Body of a robot joint, 2,000 a year. It holds gear and motor on one axis; z starts at the output face.

- Gear: 142 mm across, seated at z = 60, twelve M5 screws on a 132 mm circle.
- Front motor bearing: 47 × 12 mm, from z = 53.5 to 65.5, with a wave spring 1.5 mm high below it, then a 35 × 4 mm seal.
- Stator: 113.5 mm, z = 77 to 107. Its windings, 109.5 mm across, reach from z = 74 to 110, and its leads leave toward the port at z = 108.5. A rear plate closes it at z = 115, with four M3 screws on a 121 mm circle.
- Brake solenoid: 10 mm across, z = 95 to 115, hung from the rear plate opposite the port, 63 mm from the axis.
- Side port, crossing the axis at z = 79.7: shoulder 81.3 mm out, 86 mm pilot, 124 mm clamp lip, three 5 mm dowels on a 102 mm circle.
- Lid: its plane crosses the axis at z = 135 and rises 17° toward the port.

Wires up to 2.8 mm run from above the rear plate, past the stator, to the port. Adjoining covers are 150 mm across. Emergency stops load it with 415 Nm. IP54, and it should be light.

The gear sits below a bulkhead, the motor above it, and the wires need a hollow round the motor that opens into the side port. No straight core can leave that shape, and milling can't reach all of it. I cast it in A356 by gravity over a sand core. It is then treated to T6, and the seats are turned in the hard metal.

The barrel is 150 mm outside with a 4 mm wall. The motor can is 121.5 mm outside, which leaves 10 mm between can and barrel for the wires. Ribs tie can to barrel. The neck's wall is 4.4 mm; 415 Nm bends it with about 6 MPa, so stiffness and casting rule there.

Between gear chamber and port the core would get thinner than 4 mm and could break, so metal fills that corner. A 5 mm round eases neck into barrel. The bulkhead's ring gives the M5 gear screws 11 mm of thread. Outside it is painted.

The model, in CadQuery:

```python
"""Large housing."""

import math
import cadquery as cq

SHOULDER_HEIGHT = 180.7
UPPER_ARM_OFFSET = 176
PITCH = {3: 0.5, 4: 0.7, 5: 0.8, 6: 1, 8: 1.25, 10: 1.5, 12: 1.75}
LEAD_IN = 0.5
CLAMP_BAND = 14
CLAMP_FACE = 7
LIP_DROP, NECK_DROP, LIP_TIP, LIP_ROOT = 13, 15, 3.2, 3.75  # with 4 N m on the clamp screws the lips bend with 75 MPa at most
DOWEL_ANGLES = (0, 90, 180)
DOWEL_PLAY = 0.1
SLIDE_GAP = 1
GEAR_SCREWS = [(k + 0.5) * 360 / 12 for k in range(12)]
PLATE_SCREWS = (60, 120, 240, 300)
SPRING_ROOM = 1.5
MOTOR_LEADS_Y = -3
RIM_SLANT = 17
BASE_HEIGHT = 86

# The clamped connection
pilot_r, dowel_r = 43, 51
dowel = 5  # twice as long as it is thick
dowel_depth = dowel + 0.5

# The joint. Its z runs from the housing's output end to the lid; the side port points along +x.
r, wall = 75, 4
port_z = SHOULDER_HEIGHT - BASE_HEIGHT - CLAMP_BAND - SLIDE_GAP
neck = UPPER_ARM_OFFSET - port_z - CLAMP_BAND - SLIDE_GAP
blend = 5
rim_z, lid_z = 135, 168
ribs = (120, 150, 210, 240)
gear_r, mouth_r, race_r = 71, 71, 58
flange_t, spline_t, race_t, brim_t = 10, 20, 24, 5
bolt = 5
fixed_r = 66
gear_screw = 40
bearing_r, bearing_t, seal_r = 23.5, 12, 17.5
stator_r, stator_z, stator_t, can_z = 56.75, 74, 36, 115
brake_angle, brake_r = 180, 63

race_z = flange_t + spline_t
seat_z = race_z + 1 + race_t + brim_t
floor_z = seat_z + 1.5 + wall
ledge_z = race_z + 1 + gear_screw
boss_z = floor_z - bearing_t - 6
plate_screw_r = stator_r + 3.75

CAST_ROUND, CORE_WEB = 2, 4
NECK_STEP = 0.6  # a cast neck's radius is so much smaller than the adjoining cover's
UP = (True, True, False)


def around(radius, angles):
    """Places on a circle about z."""
    return [(radius * math.cos(math.radians(a)), radius * math.sin(math.radians(a))) for a in angles]


def section(points):
    """A third number rounds that corner."""
    sketch = cq.Sketch().polygon([point[:2] for point in [*points, points[0]]])
    for x, y, radius in (point for point in points if len(point) == 3):
        sketch = sketch.vertices(cq.selectors.NearestToPointSelector((x, y, 0))).fillet(radius).reset()
    return sketch


def turned(points, plane="XZ"):
    """Revolves a section of (r, z) points about the z of a place."""
    return cq.Workplane(plane).placeSketch(section(points)).revolve(360, (0, 0), (0, 1))


def barrel(radius, z, height):
    """A cylinder about z, its seam away from the side port."""
    return cq.Workplane(cq.Plane((0, 0, z), (-1, 0, 0), (0, 0, 1))).circle(radius).extrude(height)


def port_plane(x):
    """Across the side port, z outward."""
    return cq.Plane((x, 0, port_z), (0, 0, -1), (1, 0, 0))


# Holds the (r, z) sections of the side port, with z = 0 at its shoulder
PORT_SECTION = cq.Plane((neck, 0, port_z), (0, 0, -1), (0, -1, 0))


def bore(plane, places, d, depth):
    return cq.Workplane(plane).pushPoints(places).circle(d / 2).extrude(-depth)


def socket_profile():
    """From the shoulder round the lip to the mouth of the pilot bore."""
    return [(r - NECK_DROP, -2), (r - NECK_DROP, CLAMP_FACE - LIP_ROOT), (r - LIP_DROP, CLAMP_FACE - LIP_TIP), (r - LIP_DROP, CLAMP_FACE),
            (pilot_r + LEAD_IN, CLAMP_FACE), (pilot_r, CLAMP_FACE - LEAD_IN), (pilot_r, -2)]


def housing_skin():
    """Barrel and neck"""
    rise = math.tan(math.radians(RIM_SLANT))
    envelope = (
        cq.Workplane("XZ")
        .polyline([(-100, 0), (neck, 0), (neck, rim_z + neck * rise), (-100, rim_z - 100 * rise)])
        .close()
        .extrude(100, both=True)
    )
    return (
        barrel(r, -20, lid_z + 40)
        .union(cq.Workplane(port_plane(0)).circle(r - NECK_STEP).extrude(neck + 20))
        .edges("%BSPLINE")  # the saddle where the neck meets its barrel
        .fillet(blend)
        .intersect(envelope)
    )


def motor_bore():
    """Stator seat, bearing seat and seal seat, from the lid end."""
    seat, shoulder = bearing_r + 0.005, floor_z - bearing_t - SPRING_ROOM
    return [(stator_r + LEAD_IN, can_z), (stator_r, can_z - LEAD_IN), (stator_r, stator_z + 3), (stator_r - 1, stator_z + 3),
            (stator_r - 1, floor_z), (seat + LEAD_IN, floor_z), (seat, floor_z - LEAD_IN), (seat, shoulder),
            (seal_r, shoulder), (seal_r, boss_z)]


def housing_frame():
    """Gear chamber, bulkhead, motor can, bosses and ribs"""
    can, boss = stator_r + wall, bearing_r + wall
    frame = (
        cq.Workplane("XY", origin=(0, 0, ledge_z - 1))
        .pushPoints(around(plate_screw_r, PLATE_SCREWS))
        .circle(3.7)
        .extrude(can_z - ledge_z + 1)
    )
    rib = (
        cq.Workplane("XY")
        .box(r - can, 3, can_z - ledge_z - 12, centered=UP)
        .translate(((can + r - 2) / 2, 0, ledge_z - 1))
    )
    for angle in ribs:
        frame = frame.union(rib.rotate((0, 0, 0), (0, 0, 1), angle))
    return frame.union(turned([
        (r - 0.3, -10), (r - 0.3, ledge_z), (can, ledge_z, CAST_ROUND), (can, can_z), *motor_bore(),
        (boss, boss_z, CAST_ROUND), (boss + 0.6, seat_z + 1.5, CAST_ROUND),
        (race_r - 1.5, seat_z + 1.5), (race_r, seat_z), (gear_r, seat_z), (mouth_r, -10)]))


def port_bridge():
    """Metal joins the gear chamber to a clamped port's end wall, where the sand core would be too thin between them"""
    end_wall, chamber = neck - 5, r - 0.3
    return (
        cq.Workplane("XY")
        .box(3 * CORE_WEB, 2 * math.sqrt(chamber ** 2 - (end_wall - CORE_WEB) ** 2), port_z, centered=UP)
        .translate((end_wall, 0, 0))
        .cut(barrel(r - wall / 2, 0, port_z))
        .cut(cq.Workplane(port_plane(neck)).circle(pilot_r + LEAD_IN).extrude(r / 2, both=True))
    )


def housing_room():
    """All that is hollow in a housing."""
    leads = (  # way for the motor's leads
        cq.Workplane("XY")
        .box(14, 13, 16, centered=UP)
        .translate((stator_r, MOTOR_LEADS_Y, stator_z + stator_t - 7))
    )
    solenoid = (  # room for the solenoid beside the stator
        cq.Workplane("XY")
        .box(12, 14, 25, centered=UP)
        .translate((brake_r - 6, 0, can_z - 21))
        .rotate((0, 0, 0), (0, 0, 1), brake_angle)
    )
    return (
        barrel(r - wall, -5, lid_z + 5)
        .union(turned([(0, -neck), (r - wall - 1, -neck), (r - wall - 1, -7), (r - wall - 2, -5), (pilot_r, -5),
                       (pilot_r, 15), (0, 15)], PORT_SECTION))
        .cut(housing_frame())
        .cut(port_bridge())
        .union(leads)
        .union(solenoid)
    )


def make_housing():
    ledge = cq.Plane((0, 0, ledge_z), (1, 0, 0), (0, 0, 1))
    can_top = cq.Plane((0, 0, can_z), (1, 0, 0), (0, 0, 1))
    plate_screws = around(plate_screw_r, PLATE_SCREWS)
    return (
        housing_skin()
        .cut(housing_room())
        .cut(turned([(0, 0), (mouth_r + LEAD_IN, 0), (mouth_r - LEAD_IN, 2 * LEAD_IN), (0, 2 * LEAD_IN)]))
        # The lip with its dowel holes
        .union(turned(socket_profile(), PORT_SECTION))
        .cut(bore(port_plane(neck + CLAMP_FACE), around(dowel_r, DOWEL_ANGLES), dowel + DOWEL_PLAY, dowel_depth))
        .cut(bore(ledge, around(fixed_r, GEAR_SCREWS), bolt, ledge_z - seat_z))
        # Blind threads, drilled two pitches deeper
        .cut(bore(can_top, plate_screws, 3, 9))
        .cut(bore(can_top, plate_screws, 3 - PITCH[3], 9 + 2 * PITCH[3]))
    )


result = make_housing()
```
